- Job: a beam under the cargo deck of an unmanned vehicle. It carries half of the cargo past the openings through which batteries are lifted.
- Datum: deck's underside, at the vehicle's middle.
- The deck strip above it is 32 mm wide, between two openings; nothing may stand out into either.
- At each end the beam meets a sloping floor panel. It touches the deck 350 mm from the middle and falls 145 mm over 140 mm toward the middle.
- Plugs and leads pass underneath: 40 mm of depth is free.
- Load: 300 kg of cargo at 3 g on two such beams, so 4.4 kN on each. It arrives as four equal forces, 65 and 195 mm ahead of and behind the middle.
- Joined to deck and floor for good; dry side of the hull.
- Number: 400 a year.

The strip limits the width, so I take 30 x 30 x 1.5 mm square tube, which leaves 1 mm to each opening and uses 30 of the 40 mm of depth.

As a beam on its two ends, 671 mm apart on the axis, it sees 2.2 kN x 336 mm - 1.1 kN x (65 + 195) mm = 453 N m. With its rounded corners the tube has a section modulus of about 1.46 cm³, so the stress is about 310 MPa. S235 would yield; S355 holds. The deck welded on top helps, but I don't count on it.

Both ends are sawn at 44° from square, so that they lie flat on the floor's slopes. The top is then 700 mm long and the bottom 642 mm. Sawn stock needs no further work, and the closed section has no edge on which a battery can catch.

The model, in CadQuery:

```python
"""Frame tube, drawn on end: z runs along its axis from one end, and +x is up. The deck's underside is at x = 15, and the vehicle's middle at half the length."""

import math
import cadquery as cq

DECK_Z = 690
WHEEL_ARCH_Y = 350
FLOOR_Y = 210
FLOOR_Z = 545
SLOPE = (WHEEL_ARCH_Y - FLOOR_Y) / (DECK_Z - FLOOR_Z)
FRAME_TUBE = 30
FRAME_WALL = 1.5
FRAME_MITRE = math.degrees(math.atan(SLOPE))
FRAME_LENGTH = 2 * WHEEL_ARCH_Y - FRAME_TUBE * math.tan(math.radians(FRAME_MITRE))
length = FRAME_LENGTH
start = -FRAME_MITRE
end = FRAME_MITRE
size = FRAME_TUBE
wall = FRAME_WALL

bore = (
    cq.Workplane("XY", origin=(0, 0, -size))
    .rect(size - 2 * wall, size - 2 * wall)
    .extrude(length + 2 * size)
    .edges("|Z")
    .fillet(wall)
)
tube = (
    cq.Workplane("XY", origin=(0, 0, -size))
    .rect(size, size)
    .extrude(length + 2 * size)
    .edges("|Z")
    .fillet(2 * wall)
    .cut(bore)
)

start_rise = size * math.tan(math.radians(start))
end_rise = size * math.tan(math.radians(end))
mitres = (
    cq.Workplane("XZ")
    .polyline([
        (-size, -start_rise),
        (size, start_rise),
        (size, length + end_rise),
        (-size, length - end_rise),
    ])
    .close()
    .extrude(size, both=True)
)

result = tube.intersect(mitres)
```
